A 7.3 g lithium pouch cell hangs under the circuit board of a small toy drone. This part joins them for life and takes up the unevenness between them. Datum: centre of the board's underside, x and y in its plane, mm.

- The pouch's flat top reaches from x -8.8 to 8.8 and from y -7.7 to 11.9. Beyond y -7.7 it rounds off and steps down.
- Two lamp legs, soldered at (±1.27, 0), stand 0.5 proud of the board.
- The next solder joints are 9.8 from the centre.
- From board to the floor below there are 12.1, but only 9.7 to the tops of the ribs under the cell; the cell takes 7.5 and needs free height under it to swell.
- Ribs in the body, beside the cell and under it, stop it in a crash.
- Fitted by hand, 200,000 a year.

Double-sided foam tape sticks to both faces without heat or cure time and follows a soft pouch. It is cut on a steel-rule die, outline and hole in one stroke.

The pad is 15 mm square. It then ends at y -7.5, just inside the pouch's flat top, and stays 2.3 mm away from the centres of the nearest outer solder joints. A 5 mm hole in the middle clears the lamp's two legs, so their sharp ends meet neither tape nor cell.

At 1.5 mm thick it keeps the pouch 1 mm below those ends and leaves 9.7 - 7.5 - 1.5 = 0.7 mm of height between the cell and the ribs under it. That is 9% of the cell's thickness, about what a pouch is commonly given to swell, so the tape must not be thicker. About 200 mm² of tape remains, ample for a weight of 0.07 N, since the ribs take the crashes. The 2 mm corner radii leave no sharp corner to lift. The square shape fits either way round.

The model, in FreeCAD:

```python
"""Cell pad. Its face on the cell is at z = 0; the board's underside lies on top of it, at z = PAD_T."""

import FreeCAD as App
import Part
from FreeCAD import Vector

PAD_W, PAD_T, PAD_HOLE, PAD_CORNER = 15, 1.5, 5, 2  # foam tape that sticks the cell under the board


def make_cell_pad():
    pad = Part.makeBox(PAD_W, PAD_W, PAD_T, Vector(-PAD_W / 2, -PAD_W / 2, 0))
    corners = [e for e in pad.Edges if e.BoundBox.ZLength > PAD_T / 2]
    pad = pad.makeFillet(PAD_CORNER, corners)
    return pad.cut(Part.makeCylinder(PAD_HOLE / 2, PAD_T))


result = make_cell_pad()
Part.show(result)
```
